A robot's camera mast drops from above through an 8 mm aluminium plate, and this part, under the plate, must hold it upright and stop it from turning. The mast ends in a tubular spigot of 93.94 mm diameter that reaches 25 mm below the plate. A 6 mm pin sticks out 5 mm from the spigot, 6 mm below the plate, and sets the mast's direction. The plate offers three M6 threads on a 113 mm circle, at 135, 180 and 225 degrees from the pin. The pan drive twists the mast with up to 18 N m. A fitter has to fix and free the mast with one straight key, from the side, at right angles to the pin's direction. It stays dry inside the body; 200 a year.

One key from the side points to a slit ring with a single tangential screw. I mill it from 6061 plate, 25 mm thick to use the spigot's full length, with a 94 mm bore and 132 mm outside. The slit is cut last, so the bore is round when it is finished.

The slit is 6.6 mm wide and doubles as the keyway for the pin. The bore touches the spigot once the slit has closed by about π × 0.06 = 0.19 mm. At 2 kN of hoop force the spigot's 7 mm wall shrinks and the ring's 19 mm wall stretches, which closes the slit by another 2,000 × 295 / (69,000 × 25) × (1/7 + 1/19) = 0.07 mm. That makes 0.26 mm. A 6.2 mm slit has only 0.2 mm of play round the pin, so the pin would prop it open and the mast could stay loose. At 6.6 mm the play is 0.6 mm: even with 0.13 mm between bore and spigot the slit closes by π × 0.13 + 0.07 = 0.48 mm, inside 0.6, and the pin still sets the direction within 0.35 degrees.

An M8 screw crosses the two lugs, 68 mm from the centre. The ring is cut away beside them for head and key. Even 2 kN of hoop force holds 0.15 × 2π × 2,000 × 0.047 = 89 N m, against 18.

The three fixing screws sit opposite the slit, which leaves the lugs free to close. Their heads are sunk by 7.5 mm.

The part in CadQuery (millimetres):

```python
"""Pedestal clamp."""

import math
import cadquery as cq


def sin(angle):
    return math.sin(math.radians(angle))


def cos(angle):
    return math.cos(math.radians(angle))


def ring(d, count, start=0, x=0, y=0):
    """Evenly spaced points on a pitch circle."""
    return [(x + d / 2 * cos(start + k * 360 / count), y + d / 2 * sin(start + k * 360 / count)) for k in range(count)]


CLEAR = {2.5: 2.9, 3: 3.4, 4: 4.5, 5: 5.5, 6: 6.6, 8: 9}  # ISO 273 medium
PEDESTAL_PILOT = 94
CLAMP_D, CLAMP_T, CLAMP_LUG, CLAMP_SCREW_X, CLAMP_SLIT, CLAMP_FIXINGS, CLAMP_SUNK = 132, 25, 16, 68, 6.6, ring(113, 8)[3:6], 7.5  # the slit still clears the 6 mm pin when the bore grips


def pedestal_clamp_blank():
    """z = 0 lies against the plate's underside, and z points down; the pin is on +x."""
    notches = (
        cq.Workplane("XY")
        .pushPoints([(CLAMP_SCREW_X + 6, CLAMP_LUG + 20), (CLAMP_SCREW_X + 6, -CLAMP_LUG - 20)])
        .rect(36, 40)
        .extrude(CLAMP_T)
        .edges("|Z")
        .fillet(4.5)
    )
    return (
        cq.Workplane("XY")
        .circle(CLAMP_D / 2)
        .extrude(CLAMP_T)
        .moveTo(CLAMP_SCREW_X, 0)
        .rect(24, 2 * CLAMP_LUG)
        .extrude(CLAMP_T)
        .cut(notches)
        .edges("|Z and >X")
        .fillet(3)
        .copyWorkplane(cq.Workplane("XY", origin=(0, 0, CLAMP_T)))
        .circle(PEDESTAL_PILOT / 2)
        .cutBlind(-CLAMP_T)
        .copyWorkplane(cq.Workplane("XY", origin=(0, 0, CLAMP_T)))
        .pushPoints(CLAMP_FIXINGS)
        .cboreHole(CLEAR[6], 11, CLAMP_SUNK)
    )


slit = cq.Workplane("XY").box(CLAMP_D, CLAMP_SLIT, CLAMP_T, centered=(False, True, False))
screw = cq.Workplane("XZ", origin=(CLAMP_SCREW_X, CLAMP_LUG, CLAMP_T / 2))

result = (
    pedestal_clamp_blank()
    .cut(slit)
    .cut(screw.circle(8 / 2).extrude(2 * CLAMP_LUG))
    .cut(screw.circle(CLEAR[8] / 2).extrude(CLAMP_LUG))
)
```
